Behind an oval opening, 136 x 118 mm, in a waiter robot's back, a touch panel needs a recess that keeps spills out of the electronics. From the floor under the robot's middle (y rearward, z up), the opening's centre is x 0, z 998. The shell's inner face is 1 mm outside a body 106/96 in half width/rear depth at z 940, 104/89 at 985 and 114/90 at 1040. A 2 mm front plate with the panel rests at y 70 on screws at x ±47, z 998. The lid has 9.5 mm bosses at x ±60, ending at y 70, with 6 x 3 magnets to be met, and a finger notch at its top. Before the plate is fitted, M5 screws at x ±10, z 974 and plugs out to x ±41 must be reachable. Connectors end at y 59.5; screw heads at x ±24, y 67 rise to z 964. The lid is 2.5 mm thick and flush with the shell inside. Below the recess stands the skirt: its outer face is the body itself, up to z 960, and the plate in its top ends at z 960.5. Fingers press lightly; 200 yearly.

The recess needs a curved rim, a flat floor, bosses and a drain in one piece. Sintering it in black PA12 gives all that without a tool.

The rim follows the shell's inside with 0.15 mm for glue. It laps 6 mm behind the shell and stands 6 mm into the opening as a ledge for the lid. The floor is 2 mm thick with its face at y 70.

An 84 mm wide window in the floor gives access to the back screws and plugs, and the front plate closes it afterwards. Screw bosses of 8 mm reach 9 mm inward, to y 61, just clear of the connectors, with 2.3 mm pilot holes. Magnet pockets 3 mm deep sit at x ±60, with 0.5 mm of room round the lid's bosses. A hollow at the top makes room for a fingertip.

The recess ends below in a level sill at z 966.5. Its underside at 964.5 passes over the screw heads, and a lip from y 75 outward sheds drips to the rear.

With a plain lid that drain works only with the lid off. The closed lid leaves 0.15 mm at the sill's rear edge, less than the spread of sintered parts, while its finger notch lets spills in; water 2 mm deep on the sill stands at the window's lower edge, behind a plate that isn't sealed. The lid's designer is therefore asked to relieve its inside 1 mm deep and 80 mm wide, from z 970 down to its lower edge. That leaves 1.5 mm of its wall, opens the drain to 1.15 mm and lets the water out over the skirt. A relief that ended at z 960, level with the skirt's top, would have a step there that turns the water in over the skirt's edge. Cutting the sill back by 1 mm instead would drop the water on that edge.

The part in CadQuery (millimetres):

```python
"""Panel frame."""

import math
import cadquery as cq

WALL = 2.5
BOND = 0.15  # glue line of a fitted piece
DRY = 1
BODICE = (DRY, DRY + WALL)  # inner and outer face over the body's pattern
LINING = BODICE[0] - BOND  # what is bonded into the bodice
BODY = (  # z, half width, depth in front, depth behind, fullness
    (-15, 272, 276, 300, 2.05), (100, 278, 282, 305, 2.05), (260, 269, 274, 293, 2.05), (380, 251, 256, 270, 2.05),
    (500, 225, 229, 239, 2.05), (600, 199, 203, 209, 2.05), (780, 146, 153, 151, 2.1), (880, 119, 119, 115, 2.15),
    (940, 106, 101, 96, 2.2), (985, 104, 95, 89, 2.3), (1040, 114, 100, 90, 2.4), (1090, 127, 110, 96, 2.5),
    (1150, 139, 117, 101, 2.6), (1190, 153, 112, 100, 2.5), (1230, 164, 99, 93, 2.4), (1265, 160, 79, 80, 2.35),
    (1286, 141, 64, 68, 2.3), (1301, 105, 53, 56, 2.15), (1311, 69, 47, 49, 2.05), (1325, 48, 43, 44, 2),
    (1345, 42, 42, 42, 2), (1368, 42, 42, 42, 2))
TORSO_SPAN = (760, 1368)
BACK_COVER_Z, BACK_COVER_W, BACK_COVER_H, BACK_COVER_GAP = 998, 136, 118, 0.5
MAGNET, MAGNET_X, MAGNET_BOSS, FINGER_NOTCH = (6, 3), 60, 9.5, 20  # two pairs hold the back cover
SCREEN_PITCH = 94
PANEL_Y, PANEL_T, PANEL_LAP, PANEL_LEDGE = 70, 2, 6, 6  # it stands in a closed well: its floor, and the rim outside and inside the oval
PANEL_SILL_Z, PANEL_LIP = 966.5, (75, 961)  # the sill clears the waist screws; y and z of its lip, which sheds drips outside the skirt
PANEL_WINDOW, PANEL_WINDOW_RIM, PANEL_BOSS = 84, 4, (8, 9)  # the fascia closes this way to the back screws and loom plugs
PILOT_HOLE = 2.3  # for 2.9 mm tapping screws
FAR = 2000


def fair_curve(rows):
    """A batten through the rows: gives the row at 0 to 1 of its length."""
    steps = [math.dist(a[:4], b[:4]) for a, b in zip(rows, rows[1:])]
    rates = [[(v - u) / h for u, v in zip(a, b)] for a, b, h in zip(rows, rows[1:], steps)]
    slopes, run = [rates[0], *rates], [0]
    for h in steps:
        run.append(run[-1] + h)
    for _ in range(30):
        inner = [[(k * (3 * p - s) + h * (3 * q - t)) / (2 * (h + k)) for p, q, s, t in zip(a, b, c, d)]
                 for a, b, c, d, h, k in zip(rates, rates[1:], slopes, slopes[2:], steps, steps[1:])]
        slopes = [[(3 * r - s) / 2 for r, s in zip(rates[0], slopes[1])], *inner, [(3 * r - s) / 2 for r, s in zip(rates[-1], slopes[-2])]]

    def row(share):
        passed = sum(r <= share * run[-1] for r in run)
        k = min(max(passed, 1), len(steps)) - 1
        t, h = (share * run[-1] - run[k]) / steps[k], steps[k]
        return [(1 + 2 * t) * (1 - t) ** 2 * a + t * (1 - t) ** 2 * h * p + t * t * (3 - 2 * t) * b + t * t * (t - 1) * h * q
                for a, b, p, q in zip(rows[k], rows[k + 1], slopes[k], slopes[k + 1])]
    return row


def faired(rows, count, start=0.0, end=1.0):
    curve = fair_curve(rows)
    return [curve(start + (end - start) * k / (count - 1)) for k in range(count)]


def body_share(z):
    curve = fair_curve(BODY)
    low, high = 0.0, 1.0
    for _ in range(40):
        middle = (low + high) / 2
        low, high = (middle, high) if curve(middle)[0] < z else (low, middle)
    return low


def oval(fullness, count):
    """Points round a unit oval: fullness 2 is a circle, 3 nearly a rounded square."""
    turns = [math.pi / 2 + 2 * math.pi * (k + 0.5) / count for k in range(count)]
    return [(math.cos(t) / r, math.sin(t) / r) for t in turns
            for r in [(abs(math.cos(t)) ** fullness + abs(math.sin(t)) ** fullness) ** (1 / fullness)]]


def level_rings(rows, count):
    return [[cq.Vector(half * u, (back if v > 0 else front) * v, z) for u, v in oval(fullness, count)] for z, half, front, back, fullness in rows]


def lofted(rings, out):
    """The solid through the rings, its skin moved outward by out."""
    wires, last = [], len(rings) - 1
    for i, ring in enumerate(rings):
        count, middle = len(ring), sum(ring, cq.Vector()) * (1 / len(ring))
        normals = [(ring[(j + 1) % count] - ring[j - 1]).cross(rings[min(i + 1, last)][j] - rings[max(i - 1, 0)][j]).normalized() for j in range(count)]
        if i == 0:
            way = math.copysign(1, normals[0].dot(ring[0] - middle))
        points = [p + n * (way * out) for p, n in zip(ring, normals)]
        if i in (0, last):
            axis = (ring[0] - middle).cross(ring[count // 4] - middle).normalized() * way
            level = sum((p - middle).dot(axis) for p in points) / count
            points = [p + axis * (level - (p - middle).dot(axis)) for p in points]
        wires.append(cq.Wire.assembleEdges([cq.Edge.makeSpline(points, periodic=True, parameters=list(range(count + 1)))]))
    return cq.Solid.makeLoft(wires)


def torso_skin(out):
    return cq.Workplane(obj=lofted(level_rings(faired(BODY, 44, *map(body_share, TORSO_SPAN)), 32), out))


def room(x=(-FAR, FAR), y=(-FAR, FAR), z=(-FAR, FAR)):
    """The block between trim planes."""
    (x0, x1), (y0, y1), (z0, z1) = sorted(x), sorted(y), sorted(z)
    return cq.Workplane("XY", origin=(x0, y0, z0)).box(x1 - x0, y1 - y0, z1 - z0, centered=False)


def back_oval(grow=0):
    """The back cover's oval, run backward from the middle of the body."""
    return (cq.Workplane("XZ", origin=(0, 0, BACK_COVER_Z))
            .ellipse(BACK_COVER_W / 2 + grow, BACK_COVER_H / 2 + grow).extrude(-FAR / 4))


def discs(places, d):
    """Circles on the panel's face, whose normal points forward."""
    return cq.Workplane("XZ", origin=(0, PANEL_Y, BACK_COVER_Z)).pushPoints(places).circle(d / 2)


PANEL_FIXINGS = [(s * SCREEN_PITCH / 2, 0) for s in (1, -1)]
COVER_MAGNETS = [(s * MAGNET_X, 0) for s in (1, -1)]
FINGER_NOTCH_AT = (0, BACK_COVER_H / 2 - 3 - PANEL_LEDGE)

well = back_oval(-PANEL_LEDGE).intersect(room(y=(PANEL_Y, FAR), z=(PANEL_SILL_Z, FAR)))
window = back_oval(-PANEL_LEDGE - PANEL_WINDOW_RIM).intersect(
    room(x=(-PANEL_WINDOW / 2, PANEL_WINDOW / 2), z=(PANEL_SILL_Z + PANEL_T, FAR)))

frame = (
    back_oval(PANEL_LAP)
    .intersect(room(y=(PANEL_Y - PANEL_T, FAR), z=(PANEL_LIP[1], FAR)))
    .cut(room(y=(0, PANEL_LIP[0]), z=(0, PANEL_SILL_Z - PANEL_T)))
    .intersect(torso_skin(LINING))
    .union(discs(PANEL_FIXINGS, PANEL_BOSS[0]).extrude(PANEL_BOSS[1]))
    .union(discs(COVER_MAGNETS, MAGNET_BOSS).extrude(MAGNET[1] + PANEL_T))
    .cut(discs(COVER_MAGNETS, MAGNET_BOSS + 2 * BACK_COVER_GAP).extrude(-FAR / 4))
    .cut(discs([FINGER_NOTCH_AT], FINGER_NOTCH).extrude(-FAR / 4))
    .cut(well)
    .cut(window)
    .cut(discs(COVER_MAGNETS, MAGNET[0] + 0.2).extrude(MAGNET[1], both=True))
    .cut(discs(PANEL_FIXINGS, PILOT_HOLE).extrude(PANEL_BOSS[1], both=True))
)

result = frame
```
